The airspeed probe of a search drone is a tube 4 mm across that points forward out of the wing and must stay straight when somebody knocks its tip with 20 N. Measured forward from the front face of a 3 mm plywood spar, which has a 6.2 mm hole for the mounting, the wing's leading edge is at about 27 mm, where the skin has a slot 8.6 mm wide, the probe's static holes are at 52.5 mm and its tip is at 66.5 mm; the probe is pushed in from behind the spar and bonded, and 50 mountings a year have to last outdoors in rain and frost.

A knock of 20 N at the tip bends the mounting with 20 x 66.5 = 1,330 N mm at the spar. The mounting's own weakest place is the spigot in the spar's hole, 6 mm outside and 4.1 mm inside, with a section modulus of 16.6 mm³. That gives 80 MPa, more than a printed nylon piece would stand, but a third of the yield of 6061-T6.

The plywood round the spigot is weaker. Over only 3 mm the spigot presses on the hole with up to 6 x 1,330 / (6 x 3²) = 148 MPa, where birch plywood bears about 70 MPa, and the shoulder's rim of 1 mm helps little. In the bare spar, the knock can leave the probe askew. The spar's designer is therefore asked for a pad of 2 mm birch plywood, 16 mm square with a 6.2 mm hole, bonded to the spar's rear face before the mounting goes in. With the pad the spigot bears over 4.7 mm, all but its chamfer, and the pressure falls to 6 x 1,330 / (6 x 4.7²) = 60 MPa.

Every surface is round about one axis, so the piece is turned from bar. The bore goes straight through with 0.1 mm of play, so that the probe slides in from behind and bonds along its length.

The body is 8 mm across, to pass the skin's slot, and its shoulder sits flat on the spar. The spigot is 5 mm long and goes right through the spar and its pad.

The body ends 41.5 mm ahead of the spar, 11 mm short of the static holes. Its last 8 mm taper to 5.8 mm, which disturbs the air there less than a blunt end. Paint finishes it.

The model, in CadQuery:

```python
"""Pitot holder."""

import cadquery as cq

PLY = 3
FRONT_SPAR_Y = -146
PITOT_NOSE_Y = -189
HOLDER_D = 8
HOLDER_LONG = FRONT_SPAR_Y - PLY / 2 - PITOT_NOSE_Y
HOLDER_NOSE = 8
HOLDER_TIP = 5.8
HOLDER_BORE = 4.1
HOLDER_SPIGOT, HOLDER_SPIGOT_D = 5, 6  # through the spar and the pad of 2 behind it

holder = (
    cq.Workplane("XZ")
    .polyline([
        (0, -HOLDER_SPIGOT),
        (HOLDER_SPIGOT_D / 2, -HOLDER_SPIGOT),
        (HOLDER_SPIGOT_D / 2, 0),
        (HOLDER_D / 2, 0),
        (HOLDER_D / 2, HOLDER_LONG - HOLDER_NOSE),
        (HOLDER_TIP / 2, HOLDER_LONG),
        (0, HOLDER_LONG),
    ])
    .close()
    .revolve(360, (0, 0, 0), (0, 1, 0))
    .faces("<Z").edges().chamfer(0.3)
    .faces("<Z").workplane().hole(HOLDER_BORE)
)

result = holder
```
